Robot elbow: carries the forearm and two drives. Origin on the elbow axis; X forward, Y along the axis, Z up; mm.

- Elbow reducer: y −72, facing −Y; pilot 156 × 35; 16 M8 on 175.
- Elbow motor: y −6, facing +Y; 130 square, 173 over corners; spigot 110; 4 M8 on 145. Round cap at y 62: 6 M5 on 193.
- Forearm reducer: x 248, z 95, facing +X; pilot 124; 12 M4 on 142. Greased.
- Forearm motor: x 170, z 162.5, facing −X; 60 square, 117 long; spigot 50; 4 M4 on 70. Dry.
- Cable sleeve 34, on the forearm axis; seal 47 × 7.
- M50 conduit fitting: x 66, y −74, z 171.
- Rear cover 116 × 114 at x 10, centre y −3, z 163.
- Stop buffers, 13 kN each: x 145, −Y side; rear cover. 8 mm zero pin at x 145, y −103.
- Peak 800 N m; keep light.
- 300 yearly.

Two drives at right angles, one greased room and one dry room call for a cored casting. A356 keeps the elbow light, and at 300 a year a sand pattern costs far less than a die.

Two cores leave walls of about 7 mm or more and, between them, a bulkhead 13.5 mm thick at the forearm motor. The forearm motor bolts to its dry side; the sleeve's seal sits in its greased side. A rear opening of 88 × 96 mm lets that motor in.

The elbow motor sits in a round barrel, up to 208 mm outside. Its 180 mm mouth passes the motor's 173 mm corners. The reducer seat opposite is on the same axis.

One stop buffer strikes a pad on the side wall, which also holds the zero pin's hole. The wall behind it is doubled to 14 mm. The casting has 1.5° of draft and is machined from four sides. The fixture holes that open into the rooms are tapped, for sealed screw plugs.

The model, in build123d:

```python
"""Elbow housing."""

import math
from dataclasses import dataclass
from functools import cache
from build123d import *

A4_Z = 95                   # A3 up to the forearm's axis
DRAFT, STOCK, LEAD = 1.5, 3, 0.5
PORT_SEAT = 14              # spot face under the head of a grease plug
COUPLER_SEAT = 18           # round a grease nipple, for the gun's coupler
NOTCH_D = 5                 # zero marks
PITCH = {3: 0.5, 4: 0.7, 5: 0.8, 6: 1, 8: 1.25, 10: 1.5, 12: 1.75, 16: 2}
TAP_DRILL = {3: 2.5, 4: 3.3, 5: 4.2, 6: 5, 8: 6.8, 10: 8.5, 12: 10.2, 16: 14}
POINT, JIG_POINT = 140, 118         # carbide drills and twist drills
ON_BASE = (Align.CENTER, Align.CENTER, Align.MIN)
CENTRE = ((0, 0),)


def ring(circle, count, first=0):
    """Places on a screw circle."""
    return tuple(polar(circle / 2, first + 360 * k / count) for k in range(count))


def polar(radius, angle):
    return radius * math.cos(math.radians(angle)), radius * math.sin(math.radians(angle))


def corners(width, height, x=0, y=0):
    return tuple((x + i * width / 2, y + j * height / 2) for i in (-1, 1) for j in (-1, 1))


def looking(way, x=0, y=0, z=0):
    """The plane through a point whose normal is "+X", "-Y" and so on."""
    normal = [(axis == way[1]) * (1 if way[0] == "+" else -1) for axis in "XYZ"]
    return Plane((x, y, z), (0, 1, 0) if way[1] == "X" else (1, 0, 0), normal)


@dataclass(frozen=True)
class Seat:
    """A round recess, or a spot face at depth 0. over: how far it clears above the plane."""
    on: Plane
    d: float
    depth: float = 0
    at: tuple = CENTRE
    over: float = STOCK + 1
    lead: float = 0
    fit: bool = False


@dataclass(frozen=True)
class Pocket:
    """A recess with round corners, or a milled flat at depth 0."""
    on: Plane
    w: float
    h: float
    r: float = 10
    depth: float = 0
    at: tuple = CENTRE
    over: float = STOCK + 1


@dataclass(frozen=True)
class Holes:
    """Drilled, tapped or reamed holes; depth is that of the full diameter or thread."""
    on: Plane
    at: tuple
    d: float
    depth: float
    kind: str = "drill"
    through: bool = False
    over: float = 0
    sink: float = 0     # diameter of a 90 degree countersink
    jig: bool = False   # made with a twist drill, which the reamer follows to the bottom

    @property
    def drill(self):
        return {"drill": self.d, "tap": TAP_DRILL.get(self.d), "ream": self.d - 0.2}[self.kind]

    @property
    def drilled(self):
        """Depth of the drill's full diameter."""
        return self.depth + (0 if self.through or self.jig else {"drill": 0, "tap": 3 * PITCH.get(self.d, 0), "ream": 2}[self.kind])

    @property
    def point(self):
        return self.drill / 2 / math.tan(math.radians((JIG_POINT if self.jig else POINT) / 2))


def notch(plane, at, length):
    """A half-round zero mark in an edge."""
    return Seat(plane, NOTCH_D, length, (at,), over=15)


def spun(profile):
    """The solid of a half section (radius, height) about Z."""
    with BuildPart() as p:
        with BuildSketch(Plane.XZ):
            Polygon(*profile, align=None)
        revolve(axis=Axis.Z)
    return p.part


def cutter(f):
    """What a feature takes away, with its plane at z = 0."""
    if isinstance(f, Pocket):
        with BuildPart() as p:
            with BuildSketch(Plane.XY.offset(-f.depth)):
                RectangleRounded(f.w, f.h, f.r)
            extrude(amount=f.depth + f.over)
        return p.part
    r = f.d / 2
    if isinstance(f, Seat):
        mouth = [(r + f.lead, f.over), (r + f.lead, 0), (r, -f.lead)] if f.lead else [(r, f.over)]
        return spun([(0, f.over), *mouth, (r, -f.depth), (0, -f.depth)])
    if f.through:
        mouth = [(f.sink / 2, f.over + 0.5), (f.sink / 2, 0), (r, r - f.sink / 2)] if f.sink else [(r, f.over + 0.5)]
        return spun([(0, f.over + 0.5), *mouth, (r, -f.depth), (0, -f.depth)])
    core = [(f.drill / 2, -z) for z in sorted({f.depth, f.drilled})] if f.kind != "drill" else []
    return spun([(0, f.over + 0.5), (r, f.over + 0.5), (r, -f.depth), *core, (0, -f.drilled - f.point)])


def machine(*features):
    """Cuts the features from the part that is being built."""
    for f in features:
        with Locations(*places(f.on, f.at)):
            add(cutter(f), mode=Mode.SUBTRACT)


def places(plane, points=CENTRE, frame=Location()):
    return [frame * plane.location * Pos(*point) for point in points]


def drawn(outline, parting, up, down=0, edge=0):
    """A cast prism: the outline lies on the parting and tapers to both sides; edge rounds its ends."""
    with BuildPart() as p:
        for way, height in ((1, up), (-1, down)):
            if height:
                extrude(outline, height, dir=(0, 0, way), taper=DRAFT)
        if edge:
            ends = p.faces().filter_by(Plane.XY).sort_by(Axis.Z)
            fillet([e for end, height in ((ends[-1], up), (ends[0], down)) if height > edge for e in end.edges()], edge)
    return p.part.moved(parting.location)


def rounded(points, radius):
    """A polygon with round corners; a third number gives that corner its own radius."""
    clockwise = sum(a[0] * b[1] - a[1] * b[0] for a, b in zip(points, [*points[1:], points[0]])) < 0
    with BuildSketch() as s:
        Polygon(*[p[:2] for p in points[::-1 if clockwise else 1]], align=None)
        for x, y, *own in points:
            if (own or [radius])[0]:
                fillet(s.vertices().sort_by_distance((x, y, 0))[0], (own or [radius])[0])
    return s.face()


def oblong(w, h, r, x=0, y=0):
    with BuildSketch() as s:
        with Locations((x, y)):
            RectangleRounded(w, h, r)
    return s.face()


def disc(d, x=0, y=0):
    with BuildSketch() as s:
        with Locations((x, y)):
            Circle(d / 2)
    return s.face()


def turned(profile):
    """The solid about Z of a half section with round corners (radius, height, corner radius)."""
    with BuildPart() as p:
        revolve(rounded(profile, 0).moved(Plane.XZ.location), Axis.Z)
    return p.part


@dataclass(frozen=True)
class Frame:
    """An AC servo frame: flange, spigot, screw circle, shaft and key (IEC 60072 / DIN 6885)."""
    side: int
    flange: int
    spigot: int
    spigot_h: int
    circle: int
    screw: int
    shaft: int
    shaft_l: int
    collar: int
    collar_l: int
    key: int
    key_l: int
    key_z: int
    hub_keyway: float
    end_screw: int

    @property
    def holes(self):
        return ring(self.circle, 4, 45)


LARGE = Frame(130, 12, 110, 6, 145, 8, 22, 55, 28, 8, 6, 32, 30, 13.8, 6)
SMALL = Frame(60, 7, 50, 3, 70, 4, 14, 26, 17, 7, 5, 14, 17, 9.3, 4)


@dataclass(frozen=True)
class Reducer:
    """A reducer with its own output bearing. z = 0 is the face that its flange bears on, and z runs toward the output."""
    kind: str
    ratio: float
    flange_d: float
    flange_t: float
    body_d: float
    body_z: float
    pilot_d: float
    pilot_l: float
    case_screw: int
    case_holes: tuple
    sunk: float         # depth of the counterbores in the flange
    out_d: float
    out_z: float
    out_screw: int
    out_holes: tuple
    dowel: int
    dowel_x: float
    grams: int
    jack_holes: tuple = ()


R3 = Reducer("cycloidal reducer, size 40E", 120, 192, 14, 156, 26, 156, 35, 8, ring(175, 16), 4, 134, 31, 12,
             tuple((x, z) for z in (-43, 43) for x in (-32, 0, 32)), 8, 52, 9300, ring(175, 2, 56.25))
R4 = Reducer("hollow strain wave reducer, size 32", 30, 154, 44, 154, 44, 124, 5, 4, ring(142, 12, 15), 6, 130, 52, 6, ring(116, 8), 6, 47, 3400)
A1_GEARS, A4_GEARS = (2, 22, 80, 18), (1.5, 30, 60, 14)
A1_OFFSET, A4_OFFSET = (m * (small + large) / 2 for m, small, large, _ in (A1_GEARS, A4_GEARS))
INPUT_SEAL = (35, 52, 7)
ZERO_PIN_D = 8
R3_Y = -72
LUG_Y = -106
A3_PIN_X = 145
A3_STOP_R = 145
PAD_STRIKE = 16
ELBOW_NEAR_Y, ELBOW_FAR_Y, ELBOW_WALL = -68, 57, 7      # far side and wall
ELBOW_REAR_X, ELBOW_FRONT_X, ELBOW_TOP_Z = 10, 214, 230
BARREL_D, BARREL_Y, BARREL_BORE = 208, 62, 180
M3_Y = -6                                   # seat of the A3 motor
R4_X, NOSE_D = 248, 160
BULKHEAD_X, BULKHEAD_T = 170, 12
M4_Z = A4_Z + A4_OFFSET
SLEEVE_SEAL = (34, 47, 7)
PORT_AT, PORT_Y, PORT_THREAD = (66, 171), -74, 50
HATCH_Y, HATCH_Z, HATCH_SIZE = -3, 158, (88, 96)        # rear hatch
HATCH_HOLES = corners(102, 80) + ((0, -55),)
CAP_HOLES = ring(193, 6)
A3_GREASE_X, A3_GREASE_Y, A3_GREASE = (-70, -30), -20, ((0, -66), (0, 66))
TOP_PADS, TIE_PAD, ZERO_PAD_Y = ((89, 28), (168, 46)), (137, 133), LUG_Y + 3        # x and length of the pads on top; the pad for tool cables; the pad for A3
EAR_X, EAR_T = -118, 22                     # for the mill's fixture
ELBOW_R3, ELBOW_M3 = looking("-Y", y=R3_Y), looking("+Y", y=M3_Y)
ELBOW_PORT, ELBOW_MOUTH = looking("-Y", PORT_AT[0], PORT_Y, PORT_AT[1]), looking("+Y", y=BARREL_Y)
ELBOW_R4, ELBOW_M4 = looking("+X", R4_X, 0, A4_Z), looking("-X", BULKHEAD_X, 0, M4_Z)
ELBOW_HATCH, ELBOW_SLEEVE = looking("-X", ELBOW_REAR_X, HATCH_Y, HATCH_Z), looking("+X", BULKHEAD_X + BULKHEAD_T, 0, A4_Z)
A3_PORTS, A4_INLET = looking("-X", A3_GREASE_X[0], A3_GREASE_Y), looking("+X", ELBOW_FRONT_X, 32, 190)
A4_OUTLET = looking("+Y", 196, ELBOW_FAR_Y - 1.5, 28)
ELBOW_NEAR = (
    Seat(ELBOW_R3, R3.flange_d + 20, over=32),
    Seat(ELBOW_R3, R3.pilot_d, R3.pilot_l + 3, lead=LEAD, fit=True),
    Seat(ELBOW_R3.offset(-R3.pilot_l - 3), INPUT_SEAL[0] + 5, 32, over=1, fit=True),        # bored with the reducer's seat; the motor's seat is centred on it
    Holes(ELBOW_R3, R3.case_holes, 8, 19, "tap"),
    Seat(ELBOW_PORT, 70),
    Seat(ELBOW_PORT, PORT_THREAD + 0.5, 16, lead=LEAD),
    Holes(looking("-Y", y=-79), tuple((197, A4_Z + z) for z in (-28, 0, 28)), 6, 9, "tap"),
    Holes(looking("-Y", A3_GREASE_X[1], R3_Y + R3.pilot_l + 3), A3_GREASE, TAP_DRILL[6], A3_GREASE_Y - R3_Y - R3.pilot_l - 1),
)
ELBOW_FAR = (
    Seat(ELBOW_MOUTH, BARREL_D + 6),
    Seat(ELBOW_M3, BARREL_BORE - 4, over=7),
    Seat(ELBOW_M3, LARGE.spigot, LARGE.spigot_h + 1, lead=LEAD, fit=True),
    Seat(ELBOW_M3.offset(-LARGE.spigot_h - 1), INPUT_SEAL[1], INPUT_SEAL[2] + 1, over=1, lead=LEAD, fit=True),
    Holes(ELBOW_M3, LARGE.holes, 8, 19, "tap"),
    Holes(ELBOW_MOUTH, CAP_HOLES, 5, 15, "tap"),
    Seat(A4_OUTLET, PORT_SEAT),
    Holes(A4_OUTLET, CENTRE, 6, 12, "tap", through=True),
)
ELBOW_FRONT = (
    Seat(ELBOW_R4, NOSE_D + 6, over=7),
    Seat(ELBOW_R4, R4.pilot_d, R4.pilot_l + 3, lead=LEAD, fit=True),
    Holes(ELBOW_R4, R4.case_holes, 4, 14, "tap"),
    Seat(ELBOW_SLEEVE, SLEEVE_SEAL[1] + 10),
    Seat(ELBOW_SLEEVE, SLEEVE_SEAL[1], SLEEVE_SEAL[2], over=2, lead=LEAD, fit=True),
    Seat(ELBOW_SLEEVE.offset(-SLEEVE_SEAL[2]), SLEEVE_SEAL[0] + 4, 9, over=1),
    notch(ELBOW_R4, (-NOSE_D / 2, 0), 6),
    Seat(A4_INLET, PORT_SEAT),
    Holes(A4_INLET, CENTRE, 6, 8, "tap", through=True),
)
ELBOW_BEHIND = (
    Pocket(ELBOW_HATCH, 144, 130, at=((0, -11),), over=16),
    Holes(ELBOW_HATCH, HATCH_HOLES, 5, 11, "tap"),
    Pocket(ELBOW_M4, SMALL.side + 1, SMALL.side + 1, 5),
    Seat(ELBOW_M4, SMALL.spigot, BULKHEAD_T + 4, lead=LEAD, fit=True),
    Holes(ELBOW_M4, SMALL.holes, 4, 8.5, "tap"),
    Seat(A3_PORTS, COUPLER_SEAT, at=A3_GREASE, over=20),
    Holes(A3_PORTS, A3_GREASE, TAP_DRILL[6], A3_GREASE_X[1] - A3_GREASE_X[0] + 3),
    Holes(A3_PORTS, A3_GREASE, 6, 8, "tap"),
)
ELBOW_ZERO = Holes(looking("-Y", y=ZERO_PAD_Y), ((A3_PIN_X, 0),), ZERO_PIN_D, 10, "ream", jig=True)
TIE_HOLES = ((-15, 0), (15, 0))
ELBOW_TIES = (
    Holes(looking("-Y", TIE_PAD[0], -71, TIE_PAD[1]), TIE_HOLES, 6, 17, "tap", through=True),
    Holes(looking("+Y", TIE_PAD[0], ELBOW_FAR_Y, TIE_PAD[1]), TIE_HOLES, 6, ELBOW_WALL, "tap", through=True),
    Holes(ELBOW_SLEEVE.offset(3), ((-30, 25), (30, 25)), 6, BULKHEAD_T + 7, "tap", through=True),
)
EAR_TIES = Holes(looking("-Y", EAR_X, -EAR_T), ((0, -14), (0, 14)), 8, EAR_T + 1, through=True)


@cache
def elbow_body():
    parting, rear = looking("-Y"), ELBOW_REAR_X - STOCK - 2
    side = [(rear, 40, 0), (rear, 223, 12), (76, 223, 8), (94, ELBOW_TOP_Z + 2, 12), (200, ELBOW_TOP_Z + 2, 24), (ELBOW_FRONT_X + 2, 200, 30),
            (ELBOW_FRONT_X + 2, 2, 12), (56, -84, 0)]
    with BuildPart() as p:
        add(drawn(rounded(side, 0), parting, -ELBOW_NEAR_Y, ELBOW_FAR_Y, edge=9))
        add(drawn(disc(BARREL_D), parting, -R3_Y + STOCK, BARREL_Y + STOCK))
        fillet(p.edges(Select.NEW), 4)
        with Locations(looking("+X", 0, 0, A4_Z)):                                                  # nose round A4
            add(turned([(0, 150), (48, 150), (NOSE_D / 2, 208, 30), (NOSE_D / 2, R4_X + STOCK), (NOSE_D / 2 - 20, R4_X + STOCK + 2), (0, R4_X + STOCK + 2)]))
        fillet(p.edges(Select.NEW), 8)
        with Locations(ELBOW_R3):                                                                   # well of the reducer
            add(turned([(0, -R3.pilot_l), (R3.pilot_d / 2 - 4, -R3.pilot_l, 4), (R3.pilot_d / 2 - 2.5, 9), (0, 9)]), mode=Mode.SUBTRACT)
        side_face = looking("-Y", y=ELBOW_NEAR_Y + 6)
        add(drawn(disc(86, *PORT_AT), side_face, 9, edge=2))                                        # conduit port
        add(drawn(disc(66, *PORT_AT), side_face, ELBOW_NEAR_Y - PORT_Y + 8))
        add(drawn(oblong(50, 20, 9, *TIE_PAD), side_face, 9, edge=1.5))                             # pads for tool cables
        add(drawn(oblong(20, 82, 9, 197, A4_Z), looking("-Y", y=-55), 24, edge=2))
        add(drawn(oblong(42, 34, 4, A3_STOP_R, 17 - PAD_STRIKE), side_face, ELBOW_NEAR_Y + 6 - ZERO_PAD_Y, edge=2))     # pad for the zero pin of A3, and striker for the arm's buffer
        fillet(p.edges(Select.NEW), 3)
        for x, length in TOP_PADS:
            add(drawn(oblong(length, 32, 4, x, ELBOW_TOP_Z - 5), parting, -ELBOW_NEAR_Y - 2, ELBOW_FAR_Y - 2, edge=2))
        add(drawn(oblong(44, 56, 10, EAR_X + 10), parting, EAR_T, edge=3))
    return p.part


@cache
def elbow_rooms():
    """The dry room with the A3 barrel and the hatch, and the gear room of A4."""
    parting, top, near, far = looking("-Y"), ELBOW_TOP_Z - ELBOW_WALL + 1, -ELBOW_NEAR_Y - ELBOW_WALL, ELBOW_FAR_Y - ELBOW_WALL
    rear, wall_x = ELBOW_REAR_X + 16, BULKHEAD_X - STOCK
    with BuildPart() as dry:
        add(drawn(rounded([(rear, 20), (rear, 215), (82, 215), (104, top), (wall_x, top), (wall_x, -14), (56, -62)], 10), parting, near, far, edge=5))
        with Locations(looking("-Y", y=M3_Y + STOCK + 6)):
            Cylinder(BARREL_D / 2 - 3, 80, align=ON_BASE, mode=Mode.SUBTRACT)
        with Locations(looking("+Y", y=M3_Y + STOCK)):
            add(turned([(0, 0), (BARREL_BORE / 2 - 1, 0, 4), (BARREL_BORE / 2, BARREL_Y + 12), (0, BARREL_Y + 12)]))
        add(drawn(oblong(50, 20, 9), looking("+Y", TIE_PAD[0], -near - 2, TIE_PAD[1]), 9), mode=Mode.SUBTRACT)     # room for the pad's threads and plugs
        add(drawn(oblong(90, 84, 10, 0, 4), looking("+Y", A3_STOP_R - 10, -near - 2), 9, edge=3), mode=Mode.SUBTRACT)     # the wall is doubled behind the striker
        extrude(oblong(*HATCH_SIZE, 10).moved(ELBOW_HATCH.offset(8).location), -32)
    with BuildPart() as gears:
        x0, x1 = BULKHEAD_X + BULKHEAD_T + 1.5, ELBOW_FRONT_X - ELBOW_WALL + 2
        add(drawn(rounded([(x0, -4), (x0, top), (196, top - 1), (x1, 198), (x1, 8)], 7), parting, near - 3, far, edge=5))
        with Locations(looking("+X", x0 + 10, 0, A4_Z)):
            Cylinder(57, R4_X + 8 - x0 - 10, align=ON_BASE)
    return dry.part, gears.part


with BuildPart() as p:
    add(elbow_body())
    add(list(elbow_rooms()), mode=Mode.SUBTRACT)
    machine(*ELBOW_NEAR, *ELBOW_FAR, *ELBOW_FRONT, *ELBOW_BEHIND, ELBOW_ZERO, *ELBOW_TIES, EAR_TIES)

result = p.part
```
